The flux of a 50 Hz contactor magnet passes zero 100 times a second, and without help the armature would chatter. This part must delay the flux in one tooth of each outer pole.

Measured from the pole face and the tooth that the part surrounds:
- Tooth: 12 x 2.8 mm, laminated steel.
- Inner long side: a groove 1.3 mm wide and 2.1 mm deep.
- Outer long side: a notch 0.35 mm deep along all 12 mm, from 0.5 to 2.1 mm below the face. Beyond this side 1.8 mm is free.
- Short sides: flat, with 7 mm free beyond each.
- The armature strikes the pole face some hundreds of times a day. It must not touch the part, nor shake it loose.
- Low electrical resistance, in a case that stands in 40 °C air.
- Two per contactor, 600,000 a year.

The delay comes from current in a closed loop, so the ring is one piece without a joint, stamped from copper ETP. Its bars are at least 1.2 x 1.5 mm and the path is about 35 mm long: 0.0175 x 0.035 / 1.8 = 0.34 mΩ at 20 °C. Copper gains 0.39% per kelvin, so at 100 °C it would be 0.45 mΩ.

The groove sets the inner bar at 1.25 mm wide. At 1.5 mm thick the ring lies on the groove's floor with its top 0.6 mm below the pole face, so the armature never reaches it.

The eye is 12.4 x 2.7 mm. It has 0.2 mm of room at each end of the tooth, but is 0.1 mm tighter across it and has to be pressed on.

The press fit does not hold the ring against the blows. At its seat the whole ring lies level with the notch, where the tooth is only 2.8 - 0.35 = 2.45 mm across, and the eye has 0.25 mm of room. Once the ring is seated, up to 7 mm of the outer bar is driven 0.3 mm inwards, into the notch. The 0.5 mm of steel in front of the notch then holds it. The bar is shifted and keeps its width, so the current's path is not narrowed there.

The part in CadQuery (millimetres):

```python
"""Shading ring, drawn as staked.

The origin is the middle of the eye, on the groove's floor, 2.1 below the pole face.
+Z points to the pole face, +Y to the notch.
"""

import math

import cadquery as cq

FIT = 0.1
PLAY = 0.2
STACK = 12
OUTER_LEG = (13, 18.5)
RING_Z = 17.1
RING_W = 1.2
RING_T = 1.5
STAKE_L = 7
STAKE_DEPTH = 0.3
TOOTH = 2 * (OUTER_LEG[1] - RING_Z)
RING_EYE, RING_SIZE = (STACK + 2 * PLAY, TOOTH - FIT), (STACK + 2 * (PLAY + RING_W), TOOTH + 2 * RING_W)
staked = True

ring = (
    cq.Workplane("XY")
    .rect(*RING_SIZE)
    .extrude(RING_T)
    .edges("|Z")
    .fillet(RING_W)
    .cut(cq.Workplane("XY").rect(*RING_EYE).extrude(RING_T))
)

if staked:  # the outer bar is driven into the core's notch
    tip = STAKE_L / 2 - STAKE_DEPTH / math.tan(math.radians(15))
    stake = (
        cq.Workplane("XY")
        .polyline([(-STAKE_L / 2, 0), (-tip, -STAKE_DEPTH), (tip, -STAKE_DEPTH), (STAKE_L / 2, 0)])
        .close()
        .extrude(RING_T)
    )
    ring = ring.union(stake.translate((0, RING_EYE[1] / 2, 0)))
    ring = ring.cut(stake.translate((0, RING_SIZE[1] / 2, 0)))

result = ring
```
